The coolant of a 185 kW diesel engine leaves 53 upright radiator tubes through an aluminium header plate, 140 mm deep and 760 mm long, and needs a tank beneath it that gathers the flow and leads it to the pump; separate plates close the tank's two ends, and 300 are made a year. On the side that faces the engine it must take a hose stub, 50 mm outside and 44 mm inside, centred 49 mm below the header's lower face and 215 mm from the middle, and on the same side, 330 mm from the middle toward the same end and as low as possible, a drain boss of 36 mm diameter with an M20 thread. The coolant is hot, half glycol and at up to 1 bar, and a cross member of the base lies 154 mm below the header.

The tank must carry pressure and weld to an aluminium core, so it is aluminium too: 5052-H32, which also folds well. One laser-cut sheet with two bends makes a trough of 140 x 104 x 760 mm, and leaves long seams only at the header.

The sheet is 5 mm thick. At 1 bar the floor, 130 mm between the walls, sees at most 0.1 x 130² / 8 = 211 N mm per mm of length, or 51 MPa. The bends have an inside radius of 8 mm.

Inside, the trough's section is 130 x 99 = 12,900 mm², over eight times that of the outlet, so the far tubes aren't starved.

The outlet hole is 44 mm, equal to the stub's bore. The drain hole is 22 mm and lies 72 mm below the header. There the boss ends 1 mm above the start of the bend, so it can't sit lower on flat metal; at least 16 mm of coolant stays in the tank.

The part in CadQuery (millimetres):

```python
"""Radiator bottom tank."""

import cadquery as cq

PLUG_D = 20
CRANK_Z = 830
FAN_RISE = 220
CHARGE_Z = 675
COOLANT_D = 50
PUMP_INLET_AT = (985, 215, -100)
RADIATOR_DRAIN_AT = (0, 330, -478)
FAN_Z = CRANK_Z + FAN_RISE
RADIATOR_DEPTH = 140
RADIATOR_H = 1020
CORE_SIZE = 800
COOLER_T = 5
COOLER_BEND_R = 8
HEADER_T = 6
STUB_T = 3
WATER_TANK_L = 760
WATER_TANK_Z = CORE_SIZE / 2 + HEADER_T
WATER_TANK_H = RADIATOR_H / 2 - WATER_TANK_Z
HEADER_DZ = CRANK_Z + CHARGE_Z - FAN_Z


def block(w, h, length, r):
    """A block standing on z = 0, its long top edges rounded."""
    return (
        cq.Workplane("XY")
        .box(length, w, h, centered=(True, True, False))
        .faces(">Z")
        .edges("|X")
        .fillet(r)
    )


def cooler_tank(w, h, length, ports):
    """A folded trough. Each port is the place of a stub, neck or boss, and its bore."""
    part = block(w, h, length, COOLER_BEND_R + COOLER_T).cut(
        block(w - 2 * COOLER_T, h - COOLER_T, length, COOLER_BEND_R)
    )
    for (x, z), bore in ports:
        part = part.cut(
            cq.Workplane("XZ", origin=(x, w / 2, z)).circle(bore / 2).extrude(COOLER_T)
        )
    return part


# The tank hangs upside down under the core: its z points down, its x to the right.
WATER_STUB = (-PUMP_INLET_AT[1], HEADER_DZ - WATER_TANK_Z)
DRAIN_BOSS = (-RADIATOR_DRAIN_AT[1], -RADIATOR_DRAIN_AT[2] - WATER_TANK_Z)

result = cooler_tank(
    RADIATOR_DEPTH,
    WATER_TANK_H,
    WATER_TANK_L,
    [(WATER_STUB, COOLANT_D - 2 * STUB_T), (DRAIN_BOSS, PLUG_D + 2)],
)
```
